- The outer of two parallel plates that carry the spring toggle of a hand-operated switch.
- Datum: the axle, with x toward the box's rear wall and y up, in mm. Angles count from x toward y.
- Turning in the plate: the axle, 12 in diameter, at (0, 0), and a trunnion journal, 12 in diameter, at (63.1, -90.1).
- Fixed stop pin, 8 in diameter, at (0, 22). It must sit without play.
- Two spacers with M5 threads, at (60, -28) and (-2, -57), hold the plates 24 apart.
- A moving 8 mm pin crosses the plate at 36 mm radius, from -13 to -87 degrees. Other parts stop it.
- Rear wall at x = 78.5.
- Loads: the spring pushes axle and trunnion apart with 525 N, shared by both plates. The handle's disc presses on the stop pin with up to 900 N, 2.9 mm outside this plate's middle. The other plate's middle is 26 mm further in.
- Indoors, dry, greased. 1,000 a year.

Everything here lies in one plane, so a flat laser-cut plate does the work. It is 2 mm S355, zinc plated.

- **Thickness:** the stop pin overhangs, so this plate takes more than the 900 N: 900 x (26 + 2.9) / 26 = 1,000 N. On 8 x 2 mm that is 63 MPa, well below yield. The spring's share is 262 N a bearing, or 11 MPa.
- **Bearings and pin seat:** the two 12.2 mm bearings are drilled and the 7.95 mm pin seat reamed in one jig after the laser. The seat grips the 8 mm pin by 0.05 mm.
- **Slot:** 10 mm wide for the 8 mm pin, over 74 degrees at 36 mm radius. It clears the pin by 1 mm at the sides and ends, so the plate never stops the toggle.
- **Outline:** it follows the holes and drops the idle corners. The stop pin keeps 6 mm of metal above it and the trunnion 5.3 mm toward the rear. The rear edge, at x = 74.5, stays 4 mm off the wall.

The part in OpenSCAD (millimetres):

```openscad
// Side plate.

$fn = 96;

SHEET = 1.5;
PLATE = 2;
RUN = 0.2;
M5_HOLE = 5.5;
DEPTH = 160;
BACK_IN = DEPTH - SHEET;
AXLE_X = 80;
AXLE_D = 12;
DOWEL = 8;
DOWEL_SEAT = DOWEL - 0.05;  // press fit
CAM_OFF = -13;
DEAD_CENTRE = -55;
CAM_SWING = 74;
SLOT_ROOM = 2;
CAM_R = 36;
STOP_R = 22;
TRUNNION = polar(110, DEAD_CENTRE);
CHEEK_ROOT = BACK_IN - 2 * PLATE - AXLE_X;
CHEEK = [[CHEEK_ROOT, -104], [CHEEK_ROOT, 0], [64, 0], [16, 32], [-14, 32], [-14, -63], [45, -104]];
CORNER_R = 6;
POSTS = [[60, -28], [-2, -57]];
eps = 0.01;

function polar(r, angle) = [r * cos(angle), r * sin(angle)];

// Points along an arc, without its last one.
function arc(centre, r, from, to, steps = 48) =
    [for (i = [0 : steps - 1]) centre + polar(r, from + (to - from) * i / steps)];


// Pierces the plate, within reach of its underside.
module holes(d, points, reach = 4) {
    for (p = points)
        translate(p)
            cylinder(d = d, h = 2 * reach, center = true);
}


// A curved slot for a dowel.
module arc_slot(r, start, sweep, play) {
    end = start + sweep;
    half = (DOWEL + play) / 2;
    polygon(concat(
        arc([0, 0], r + half, start, end),
        arc(polar(r, end), half, end, end + 180),
        arc([0, 0], r - half, end, start),
        arc(polar(r, start), half, start + 180, start + 360)
    ));
}


// The cheek, rounded everywhere but at its root.
module outline() {
    difference() {
        offset(r = -CORNER_R) offset(delta = CORNER_R)
            offset(r = CORNER_R) offset(delta = -CORNER_R)
                union() {
                    polygon(CHEEK);
                    // runs past the root, to keep its corners sharp
                    translate([CHEEK_ROOT - 1, -104])
                        square([1 + 3 * CORNER_R, 104]);
                }
        translate([CHEEK_ROOT, -104 - 1])
            square([4 * CORNER_R, 104 + 2]);
    }
}


difference() {
    linear_extrude(PLATE)
        outline();
    translate([0, 0, -eps])
        linear_extrude(PLATE + 2 * eps)
            arc_slot(CAM_R, CAM_OFF - CAM_SWING, CAM_SWING, SLOT_ROOM);
    holes(AXLE_D + RUN, [[0, 0], TRUNNION]);
    holes(M5_HOLE, POSTS);
    holes(DOWEL_SEAT, [[0, STOP_R]]);
}
```
